A guide linkage keeps the end of a soft actuator from wandering sideways. You design its fixed pivot, which must bend without play: 34° each way at 330 Hz, with 18° at rest.

Datum: the frame's front wall at x 0. The pivot axis lies across the frame at x 0.82 mm. On the wall side the film is held in a fixed link that nests between side plates with inner faces at y ±1.29. On the other side it runs into the crank. A cross block 0.32 mm thick holds the crank, its near face 0.48 mm from the pivot, with a notch 1.48 mm wide. Carbon skins are bonded to both faces wherever the film should stay flat.

The pivot should have less than 15 µN·m a radian, since it works against the drive. It must still resist its share of a 0.36 N·mm moment that tries to turn the actuator's end in plan. Yearly need: 160.

Low stiffness in bending with high stiffness in its own plane calls for a thin, wide film. I take polyimide, 25.4 µm thick and 2.0 mm wide, with 0.6 mm free, centred on the pivot. Its stiffness is 2,500 × 2.0 × 0.0254³ / (12 × 0.6) = 0.0114 N·mm a radian, or 11 µN·m. A film twice as thick would have eight times that.

Plain bending to 34° strains it by 0.0254 × 0.59 / (2 × 0.6) = 1.2%. The moment in plan loads one edge more; I estimate 2.85% there, close to yield near 3%, so its life at full swing has to be tested.

The film runs on through both links. On the wall side it is 0.52 mm long with a foot 2.56 mm wide, which fits between the side plates. On the crank side it narrows to 1.3 mm to enter the notch. It is laminated between the skins as a whole sheet and then cut free by laser.

The part in FreeCAD (millimetres):

```python
"""Guide ground film.

The origin is the middle of the pivot, 0.82 out from the frame's front wall; x runs outward, and the crank turns toward -z.
The film is flat when free, and drawn bent by 18 degrees, as at rest.
"""

import math
import FreeCAD as App
import Part
from FreeCAD import Vector

PLATE = 0.16  # carbon sheet of the frames
DOUBLE = 2 * PLATE
MIL = 0.0254
GUIDE_FILM = MIL  # stays elastic at full swing with its share of the moment in plan on it
GLUE_GAP = 0.01  # on each side of a sheet in its slot
CORNER = 0.08  # inside corners leave room for the beam; on a tab's tip it is the lead-in
FRAME_WIDTH = 2.9
INSIDE = FRAME_WIDTH - 2 * PLATE
FRONT_WEB_X = 12.5
FRONT_FACE = FRONT_WEB_X + PLATE / 2  # the linkages stop on it
REST = 15  # degrees; without voltage the actuator is short and holds the crank that it drives, MAIN_CRANK long, at this angle
GUIDE_FLEXURE = 0.6
CHEEK = 0.5
SHOULDER = 0.35  # on a cheek; it stops on the block, so that the two strips of a linkage are in register
FOOT_LENGTH = 0.35  # the fixed link's wide foot nests between the side plates
MAIN_CRANK = 0.6
GUIDE_X, GUIDE_CRANK, GUIDE_WIDTH = 13.4, 0.5, 2.0
GUIDE_GROUND, GUIDE_FOOT = GUIDE_X - GUIDE_FLEXURE / 2 - FRONT_FACE, INSIDE - 2 * GLUE_GAP
RETRACTED = MAIN_CRANK * math.sin(math.radians(REST))
GUIDE_REST = math.degrees(math.asin(RETRACTED / GUIDE_CRANK))


def symmetric_outline(half):
    """Face from the right-angled corners (x, y, radius) of its +y half, mirrored about X."""
    corners = half + [(x, -y, r) for x, y, r in reversed(half)]
    points = [Vector(x, y, 0) for x, y, r in corners]
    edges = []
    first = last = None
    for i, point in enumerate(points):
        radius = corners[i][2]
        back = (points[i - 1] - point).normalize()
        ahead = (points[(i + 1) % len(points)] - point).normalize()
        start, end = point + back * radius, point + ahead * radius
        if last is None:
            first = start
        else:
            edges.append(Part.LineSegment(last, start).toShape())
        if radius:
            centre = start + ahead * radius
            middle = centre + (point - centre).normalize() * radius
            edges.append(Part.Arc(start, middle, end).toShape())
        last = end
    edges.append(Part.LineSegment(last, first).toShape())
    return Part.Face(Part.Wire(edges))


def stepped_outline(length, width, step, step_width):
    """Along X from the origin; its first part, as long as step, has a width of its own."""
    return symmetric_outline([
        (0, step_width / 2, CORNER),
        (step, step_width / 2, 0),
        (step, width / 2, CORNER),
        (length, width / 2, 0),
    ])


def flexure_radius(length, angle):
    """Of the film's middle plane, where it is bent by that angle between two links."""
    return length / 2 / math.tan(math.radians(angle / 2))


def guide_ground_outline():
    return stepped_outline(GUIDE_GROUND, GUIDE_WIDTH, FOOT_LENGTH, GUIDE_FOOT)


def guide_crank_outline():
    return symmetric_outline([
        (0, GUIDE_WIDTH / 2, 0),
        (CHEEK - DOUBLE, GUIDE_WIDTH / 2, 0),
        (CHEEK - DOUBLE, GUIDE_WIDTH / 2 - SHOULDER, CORNER),
        (CHEEK, GUIDE_WIDTH / 2 - SHOULDER, 0),
    ])


length = GUIDE_FLEXURE
width = GUIDE_WIDTH
thickness = GUIDE_FILM
angle = GUIDE_REST

tail = guide_ground_outline().extrude(Vector(0, 0, thickness))
tail = tail.translated(Vector(-length / 2 - GUIDE_GROUND, 0, -thickness / 2))

section = Part.Face(Part.makePolygon([
    Vector(-length / 2, y * width / 2, z * thickness / 2)
    for y, z in ((-1, -1), (1, -1), (1, 1), (-1, 1), (-1, -1))
]))
bend = section.revolve(Vector(-length / 2, 0, -flexure_radius(length, angle)), Vector(0, 1, 0), angle)

head = guide_crank_outline().extrude(Vector(0, 0, thickness))
head = head.translated(Vector(length / 2, 0, -thickness / 2))
head = head.rotated(Vector(0, 0, 0), Vector(0, 1, 0), angle)

film = tail.fuse([bend, head]).removeSplitter()

result = film
Part.show(result)
```
